Hood over the electronics in a spraying drone's nose. 200 a year.

Datum: middle of the tray's rear edge, on its top; x forward, z up.
- The bay's rim carries foam tape round z 37, 3 mm thick, to be squeezed to 2.1. The rim's half outline (x, y) there: (287, 0), (272, 85), (246, 139), (244, 144), (196, 156), (147, 158), (6, 158).
- The rim has M4 threads at z 11: two facing aft at y ±60, two in the flanks at x 222.
- Cables and modules reach z 113.
- Ahead of x 242 the nose arm's hinge needs all room below z 23.
- A coloured cover, 2.5 mm thick on 0.2 mm tape, lies flush on the roof. It widens from ±84 at the front to ±134 at the back.
- The filler neck behind, with its cap, overhangs to x 40 at z 206.
- Hosed daily, in full sun. It lifts straight off once the tank is out.

Water decides the shape. If the coloured cover were part of the enclosure, its seam would lead into the bay. So the hood is closed: its roof runs on under the cover, in a recess 2.7 mm deep for sheet and tape. The only joint is the foam round the rim.

The foam has just 0.9 mm of squeeze, so the inner wall must follow the rim closely. Injection moulding holds that, where a thermoformed wall varies. ASA stands the sun. The skin is 2.5 mm, and its flat facets lean inward toward the top, so it leaves the mould upward and lifts off the rim the same way.

An inside merely shifted along an axis would leave 1.6 mm on the steep front of the roof's crest and 3.3 mm on the upper back, and the hood would shrink unevenly. The recess would err likewise, from 1.8 mm deep on that steep front to 3.5 mm on the upper back, and the cover would stand 0.9 mm proud at the crest. So roof, crest, upper back and recess are set in square to their facets. Ribs and the recess's edge apart, this keeps the skin at 2.5 mm and the recess at 2.7 mm, both within 0.2 mm. Only the two slanted front corners are thinner, 2.25 mm, because their inside follows the rim. The cover's designer is asked to keep its 2.5 mm square to the facets too, or it won't lie flush.

The four screw holes lie at z 11, below the foam, so they open outside the seal; the rim's threads behind them are closed only by the screws. A bare thread seeps, so each screw needs a nylon sealing patch all round its thread. The holes are drilled in a jig, which saves four slides at this number.

The chin is cut away up to z 23 for the arm's hinge, and the upper back slopes forward under the filler neck. Each flank has one shallow upright rib. The sprue sits on the roof, hidden by the cover.

CAD program (CadQuery, mm):

```python
"""Nose shell. The brief's datum lies at x -148, z 735 here, and forward is -x. The canopy is the coloured cover."""

import math
import cadquery as cq

FRAME_Z = 718  # 17 mm below the tray's top
RAIL = 30
FRAME_TOP = FRAME_Z + RAIL / 2
SHEET = 2
SKIN = 2.5
TRAY_TOP = FRAME_TOP + SHEET
TRAY_HALF = 163
CHIN_X = -390
CHIN_Z = 758
SEAL_Z = 772  # middle of the foam
ROOM_LEAN = 1 / 300  # for each mm of wall the room's sections lean aft so much, since the roof falls forward; at the foam they stay in place
NOSE_ROWS = [(-450, (127.5, 735), (126, 800), (121, 808), (108, 820), (82, 828), (56, 829), (28, 830)),
             (-400, (147.5, 735), (146, 808), (140, 818), (128, 840), (94, 851), (60, 859), (30, 863)),
             (-345, (162, 735), (160, 812), (151, 823), (139, 856), (112, 869), (62, 877), (30, 880)),
             (-295, (163, 735), (162, 812), (154, 823), (144, 870), (122, 879), (66, 885), (34, 888)),
             (-268, (163, 735), (162, 812), (155, 823), (146, 877), (126, 884), (68, 890), (40, 894)),
             (-205, (163, 735), (162, 812), (156, 823), (148, 886), (132, 890), (72, 898), (46, 903)),
             (-140, (163, 735), (162, 812), (156, 823), (148, 890), (134, 893), (74, 902), (48, 907))]
CREST = [[(-326, 0, 876), (-284, 60, 882), (-186, 84, 896)], [(-305, 0, 900), (-270, 40, 905), (-186, 47, 917)]]  # foot and top of the canopy's crest
CREST_INSET = [(0.7, 0), (0.3, 0.37), (0, 0.3)]  # how far its corners move aft and inward for each mm of wall; foot and top both rise 1 in 7
NOSE_PLAN = [(-440, 0), (-424, 86), (-398, 140), (-384, 200), (-130, 200)]
CANOPY_PLAN = [(-460, 0), (-460, 84), (-422, 84), (-352, 108), (-340, 120), (-278, 120), (-268, 127), (-130, 137)]
NOSE_BACK = [(-149, 720), (-150.5, 812), (-180, 890), (-212, 916), (-240, 940)]  # x and z of the wall behind
CANOPY_SEAM = [(-470, 826), (-400, 826), (-230, 868), (-100, 868)]  # x and z of its lower edge
CANOPY_BOND, SIDE_RIB_X, SIDE_RIB = 0.2, -188, 1.5
SHELL_SCREWS, SHELL_SCREW_Z = [(-370, 155.15, 104.7), (-149.42, 60, 0)], 746  # x, y and the way that the wall faces; below the seal
CLEAR = {3: 3.4, 4: 4.5, 5: 5.5, 6: 6.6}
SIDES = (-1, 1)


def facing(point, way):
    """A place at point whose z axis runs along way."""
    return cq.Workplane(cq.Plane(origin=point, normal=way))


def polar(radius, angle):
    return radius * math.cos(math.radians(angle)), radius * math.sin(math.radians(angle))


def both_sides(half):
    """A closed outline from its half on the +y side."""
    return half + [(x, -y) for x, y in reversed(half) if y]


def across(points):
    """A block with the given x and z outline, wider than the nose."""
    return cq.Workplane("XZ").polyline(points).close().extrude(200, both=True)


def inset(points, axis, wall):
    """The points but the last, moved so that each stretch between them shifts by wall, square to itself."""
    normals = [(b - a).normalized().cross(axis) for a, b in zip(points, points[1:])]
    return [p + (m + n) * (wall / (1 + m.dot(n))) for p, m, n in zip(points, normals[:1] + normals, normals)]


def nose_body(wall=0.0):
    """Shell and canopy as one faceted body, or with wall the room in it."""
    def section(x, *half):
        if not wall:
            return cq.Wire.makePolygon([cq.Vector(x, y, z) for y, z in half] + [cq.Vector(x, -y, z) for y, z in reversed(half)], close=True)
        points = [cq.Vector(x, half[0][0], half[0][1] - 5), *[cq.Vector(x, y, z) for y, z in half[1:]], cq.Vector(x, 0, half[-1][1])]
        inner = [p + cq.Vector(ROOM_LEAN * wall * (p.z - SEAL_Z), 0, 0) for p in inset(points, cq.Vector(-1, 0, 0), wall)]
        return cq.Wire.makePolygon(inner + [cq.Vector(p.x, -p.y, p.z) for p in reversed(inner)], close=True)

    body = cq.Workplane(obj=cq.Solid.makeLoft([section(*row) for row in NOSE_ROWS], True))
    low, high = [both_sides([(x + lean + wall, y) for x, y in NOSE_PLAN]) for lean in (-1, 3)]
    plan = (
        cq.Workplane("XY", origin=(0, 0, FRAME_Z))
        .polyline(low).close()
        .workplane(offset=240)
        .polyline(high).close()
        .loft(ruled=True)
    )
    crest = [[(x + a * wall, y - b * wall, z + (a / 7 - 1.01) * wall) for (x, y, z), (a, b) in zip(half, CREST_INSET)] for half in CREST]
    crest_wires = [cq.Wire.makePolygon([cq.Vector(*p) for p in half + [(x, -y, z) for x, y, z in half[:0:-1]]], close=True) for half in crest]
    back = [(p.x, p.z) for p in inset([cq.Vector(x, 0, z) for x, z in NOSE_BACK], cq.Vector(0, 1, 0), wall)]
    return (
        body.intersect(plan)
        .union(cq.Workplane(obj=cq.Solid.makeLoft(crest_wires, True)))
        .cut(across(back + [(-100, 940), (-100, 720)]))
    )


def canopy_zone(gap):
    """All that lies over the canopy's seam."""
    plan = [cq.Vector(x, y, 0) for x, y in CANOPY_PLAN + [(8, 147)]]  # the last stretch runs on
    low, high = [both_sides([(p.x, p.y) for p in inset(plan, cq.Vector(0, 0, -1), gap + draft)]) for draft in (-1, 1)]
    zone = (
        cq.Workplane("XY", origin=(0, 0, 820))
        .polyline(low).close()
        .workplane(offset=120)
        .polyline(high).close()
        .loft(ruled=True)
    )
    return zone.cut(across([(x, z - gap) for x, z in CANOPY_SEAM] + [(-100, 800), (-470, 800)]))


SHELL_SEATS = [facing((x, s * y, SHELL_SCREW_Z), (*polar(1, s * angle), 0)) for x, y, angle in SHELL_SCREWS for s in SIDES]


def hood_body(wall=0.0):
    """The nose with a recess for the canopy, or with wall the room in it."""
    recess = canopy_zone(wall + 0.15).cut(nose_body(wall + SKIN + CANOPY_BOND))
    body = nose_body(wall).cut(recess)
    if not wall:
        ribs = (
            cq.Workplane("XY", origin=(0, 0, TRAY_TOP))
            .pushPoints([(SIDE_RIB_X, s * (TRAY_HALF + 1)) for s in SIDES])
            .rect(6, 30)
            .extrude(150, taper=0.6)
            .intersect(nose_body(-SIDE_RIB))
        )
        body = body.union(ribs)
    return body


def nose_moulding():
    """One closed hood: its roof runs on under the canopy, so that no seam leads into the bay"""
    chin = across([(-470, FRAME_Z), (CHIN_X + 1, FRAME_Z), (CHIN_X - 1, CHIN_Z), (-470, CHIN_Z)])
    return hood_body().cut(hood_body(SKIN)).cut(chin)


shell = nose_moulding()
for seat in SHELL_SEATS:
    shell = shell.cut(seat.workplane(offset=-2 * SKIN).circle(CLEAR[4] / 2).extrude(3 * SKIN))

result = shell
```
